One gear for the first and third steps of a wheel drive, two drives to a robot: 120,000 a year.

- Turns freely on a fixed 2 mm steel pin, between a seat at z = 0 and another at z = 8.4 mm.
- Driven at 3.33:1 by a 12-tooth acetal pinion, shift +0.3, centre distance 13.05, present from below z = 0 to at least 4.5.
- Drives an acetal wheel with shift −0.3. First step: 40 teeth at 13.05 mm, z 3.65 to 6.65, ratio 3.33:1. Third step: 48 teeth at 15.05 mm, z 3.65 to 8.15 with 0.2 of end play each way, ratio 4:1.
- All teeth module 0.5, 20°.
- In the third step another wheel runs behind this one, its face at z = −0.35, or −0.1 at the end of its play.
- Worst tooth force 22 N, at the 48-tooth wheel, when the drive's slip clutch lets go. Up to 2,250 rpm. Greased.

Both ratios give the same pair: a 40-tooth wheel and a 12-tooth pinion in one piece. The mating gears are acetal, so this one is PA6; unlike plastics wear and squeak less on each other.

The wheel is 3 mm wide and ends at least 0.05 mm short of the next wheel, which overlaps it. The pinion runs on to 8 mm, so it covers at least 4.15 mm of the 48-tooth gear's 4.5. There 22 N / (4.15 × 0.5 mm × a form factor of about 0.3) is some 35 MPa at the tooth root, a rare load for nylon.

The bore is 2.12 mm, free on the pin. Wheel, pinion and bore are formed in the same mould half so that they run true to each other.

The gate must go on the back, where a neighbour passes as little as 0.1 mm away. It therefore sits in a dimple 0.7 mm deep and 2.6 across, which swallows its vestige.

CAD program (CadQuery, mm):

```python
"""Compound gear."""

import math
import cadquery as cq

DRAFT, LEAD_IN = 0.6, 0.3
GATE_ROOM = 0.7  # left free over a gate, whose vestige stands up to 0.5 proud
MODULE = 0.5
PINION_TEETH = 12
GEAR_TEETH = 40
SHIFT = 0.3
GEAR_W = 3
PINION_W = 5
GEAR_GATE, GATE_DIMPLE = (4, 0), 2.6  # on the back of a compound gear, sunk so that its vestige clears the wheel that runs behind it
PIN_D = 2


def polar(r, degrees):
    return r * math.cos(math.radians(degrees)), r * math.sin(math.radians(degrees))


def teeth(module, count, shift=0.0):
    """An involute gear of 20 degrees, with a tooth on +x and 0.14 module of backlash to a pair."""
    pitch, angle = module * count / 2, math.radians(20)
    base, tip, root = pitch * math.cos(angle), pitch + module * (1 + shift), pitch - module * (1.25 - shift)
    involute = lambda a: math.tan(a) - a
    half = lambda r: math.degrees((math.pi / 2 + 2 * shift * math.tan(angle) - 0.07) / count + involute(angle) - involute(math.acos(min(base / r, 1))))
    start = max(base, root)
    middle = start + 0.4 * (tip - start)
    outline = cq.Workplane("XY").moveTo(*polar(start, -half(start)))
    for k in range(count):
        at = 360 * k / count
        outline = (
            outline.threePointArc(polar(middle, at - half(middle)), polar(tip, at - half(tip)))
            .lineTo(*polar(tip, at + half(tip)))
            .threePointArc(polar(middle, at + half(middle)), polar(start, at + half(start)))
            .lineTo(*polar(root, at + half(start) + 0.3))
            .lineTo(*polar(root, at + 360 / count - half(start) - 0.3))
        )
        if k < count - 1:
            outline = outline.lineTo(*polar(start, at + 360 / count - half(start)))
    return outline.close()


pinion = teeth(MODULE, PINION_TEETH, SHIFT).extrude(GEAR_W + PINION_W)
wheel = teeth(MODULE, GEAR_TEETH, -SHIFT).extrude(GEAR_W)

dimple = (
    cq.Workplane("XY")
    .center(*GEAR_GATE)
    .circle(GATE_DIMPLE / 2 + GATE_ROOM * math.tan(math.radians(DRAFT)))
    .extrude(GATE_ROOM, taper=DRAFT)
)

bore = PIN_D + 0.12
gear = (
    wheel.union(pinion)
    .faces("<Z")
    .workplane(origin=(0, 0, 0))
    .cskHole(bore, bore + 2 * LEAD_IN, 90)
    .cut(dimple)
)

result = gear
```
